A crop sprayer's rear frame has two level cross tubes, 40 mm outside, with their axes 285 mm apart at one height, and needs an upright part that spaces them and carries a sheet deck. Measured from the rear tube's axis, the deck's underside lies 28 mm up and runs to 312 mm forward, and the front face of a 30 mm square beam stands 30 mm behind, its top level with the deck's underside. That beam carries a 160 N boom, 485 mm behind the rear tube, and two of these parts share it, so each takes about 40 N m at the rear tube. The rear wheels stand under the rear tube and the tank's frame stands on the front one: the tank's load of 1,000 N, 775 mm forward of the rear tube in a wheelbase of 1,600 mm, bends each part the other way, by about 74 N m at the front tube. They work in wet greenhouse air; 200 are needed a year.

The job is to hold two tubes in line and carry the bending moments of boom and wheels. A flat plate on edge does both, so I cut it by laser from 4 mm S355 and weld it in.

Two 40.2 mm holes slip over the tubes and set the 285 mm spacing. The plate reaches 28 mm above and below their axes: the upper edge carries the deck, and the rear edge, 30 mm behind the axis, meets the beam.

At a tube hole, ignoring the tube, the section has 4 × (56³ − 40.2³) / (6 × 56) = 1,317 mm³, so 40 N m at the rear tube gives 30 MPa, and 74 N m at the front one 56 MPa.

The weakest section is at the beam, whose rounded corners leave 24 mm of flat face against the plate: 4 × 24² / 6 = 384 mm³. The boom's lever there is 455 mm, so each plate takes 160 × 455 / 2 = 36,400 N mm, which gives 95 MPa without the deck's help. S355 yields at 355 MPa.

Three 30 mm holes, 52 mm apart, save weight. They lie at mid-height, where bending stresses the plate least, and on both sides of the point where the two moments cancel. From the rear tube to the front one the boom's falls from 39 to 32 N m a plate, as the boom loads the rear wheels too, and the tank's grows from 0 to 74 N m, so they are equal about 138 mm forward of the rear tube. The lower corners are rounded by 12 mm.

The part in OpenSCAD (millimetres):

```openscad
// Rear rib.

$fn = 96;
eps = 0.01;

REAR_TUBES = [0, 285];
SLEEVE_TUBE = [40, 3];
RIB_T = 4;
RIB_H = 28;
// they lighten the rear ribs where these bend least
RIB_HOLE = 30;
RIB_HOLE_PITCH = 52;
RIB_HOLES = 3;
REAR_BEAM = [30, 30, 2];
REAR_BEAM_Y = -45;

REAR_SPAN = REAR_TUBES[1] - REAR_TUBES[0];

LOWER_R = 12;
UPPER_R = 2;

// A plate that spaces two sleeves, and carries the deck on its upper edge.
module axle_rib(span, tail) {
    linear_extrude(RIB_T)
        difference() {
            hull() {
                for (x = [-tail + LOWER_R, span + RIB_H - LOWER_R])
                    translate([x, -RIB_H + LOWER_R]) circle(LOWER_R);
                for (x = [-tail + UPPER_R, span + RIB_H - UPPER_R])
                    translate([x, RIB_H - UPPER_R]) circle(UPPER_R);
            }
            for (x = [0, span])
                translate([x, 0]) circle(SLEEVE_TUBE[0] / 2 + 0.1);
        }
}

difference() {
    axle_rib(REAR_SPAN, -REAR_BEAM_Y - REAR_BEAM[0] / 2);
    for (k = [1 : RIB_HOLES])
        translate([RIB_HOLE_PITCH * k, 0, -eps])
            cylinder(h = RIB_T + 2 * eps, r = RIB_HOLE / 2);
}
```
